- Carries a switch box above a valve drive, so that the box's shaft reaches the drive's.
- Datum: the drive's deck, at its shaft's axis.
- Box: its underside sits 33.5 mm above the deck. It has four M6 threads on a 50 mm circle, at 45 degrees, and a 10 mm shaft that comes down through the middle.
- Supports: two upright sheet legs with their inner faces 60 mm apart. They are loose feet, set against the part from outside; their screws go in from inside, on 10 mm washers. Each has two M5 threaded collars, 7 mm across and standing 1.7 inwards, at 12 mm either side of the middle and 19 above the deck.
- Below: a turning cap, 42 mm across and 21.5 high.
- Box under 1.5 kg, shaken at 3 g; hosed down.
- Yearly need: 3,000.

A 45 N shake is little for sheet steel, so I bend a U from 2 mm DC01, laser cut and powder coated against the hose. It needs no tool of its own.

The U is 60 mm wide outside, to fit between the legs, and its top lies 33.5 above the deck. Its strip is 50 mm wide, which leaves 4 mm of metal beyond the box's 6.6 mm screw holes. The middle hole is 20 mm, so the shaft can't touch it.

The side holes are 7.6 mm and slip over the 7 mm collars. The sheet is thicker than the collars are long, so the M5 screws clamp the bridge and not the collar's end; the 0.3 mm of play all round lets the box's shaft find its line first.

Both bends have a 2 mm inner radius, and every hole stays about 5 mm or more from them.

The model, in OpenSCAD:

```openscad
// Bridge.

$fn = 96;

CLEAR_6 = 6.6;
SHEET = 2;
BEND_R = 2;
STRIP_CORNER = 3;
BRIDGE_HALF = 30;
BRIDGE_HIGH = 33.5;
BRIDGE_WIDE = 50;
BRIDGE_FOOT = 9;
BRIDGE_HOLE = 20;
SIDE_SCREW_Y = 12;
SIDE_SCREW_Z = 19;
SLEEVE_HOLE = 7.6;
BOX_CIRCLE = 50;

eps = 0.01;

// A profile from foot up to high, with its two top corners rounded
module bent_profile(half, high, radius, foot = BRIDGE_FOOT) {
    hull() {
        for (x = [-1, 1] * (half - radius))
            translate([x, high - radius]) circle(r = radius);
        translate([-half, foot]) square([2 * half, 1]);
    }
}

// The strip seen from the side, with round corners at the feet
module strip_profile() {
    hull() {
        for (y = [-1, 1] * (BRIDGE_WIDE / 2 - STRIP_CORNER))
            translate([y, BRIDGE_FOOT + STRIP_CORNER]) circle(r = STRIP_CORNER);
        translate([-BRIDGE_WIDE / 2, BRIDGE_HIGH]) square([BRIDGE_WIDE, 1]);
    }
}

// Sheet bent to a U, with round corners at both ends
module bent_sheet() {
    intersection() {
        rotate([90, 0, 0])
            linear_extrude(height = BRIDGE_WIDE + 2, center = true)
                difference() {
                    bent_profile(BRIDGE_HALF, BRIDGE_HIGH, BEND_R + SHEET);
                    bent_profile(BRIDGE_HALF - SHEET, BRIDGE_HIGH - SHEET, BEND_R,
                                 foot = BRIDGE_FOOT - eps);
                }
        rotate([90, 0, 90])
            linear_extrude(height = 2 * BRIDGE_HALF + 2, center = true)
                strip_profile();
    }
}

pitch = BOX_CIRCLE / sqrt(2);

difference() {
    bent_sheet();

    // Centre hole and bolt circle in the top
    translate([0, 0, BRIDGE_HIGH - SHEET - eps]) {
        cylinder(d = BRIDGE_HOLE, h = SHEET + 2 * eps);
        for (x = [-pitch / 2, pitch / 2], y = [-pitch / 2, pitch / 2])
            translate([x, y, 0]) cylinder(d = CLEAR_6, h = SHEET + 2 * eps);
    }

    // Sleeve holes through both sides
    for (y = [-SIDE_SCREW_Y, SIDE_SCREW_Y])
        translate([0, y, SIDE_SCREW_Z])
            rotate([0, 90, 0])
                cylinder(d = SLEEVE_HOLE, h = 2 * BRIDGE_HALF + 2 * eps, center = true);
}
```
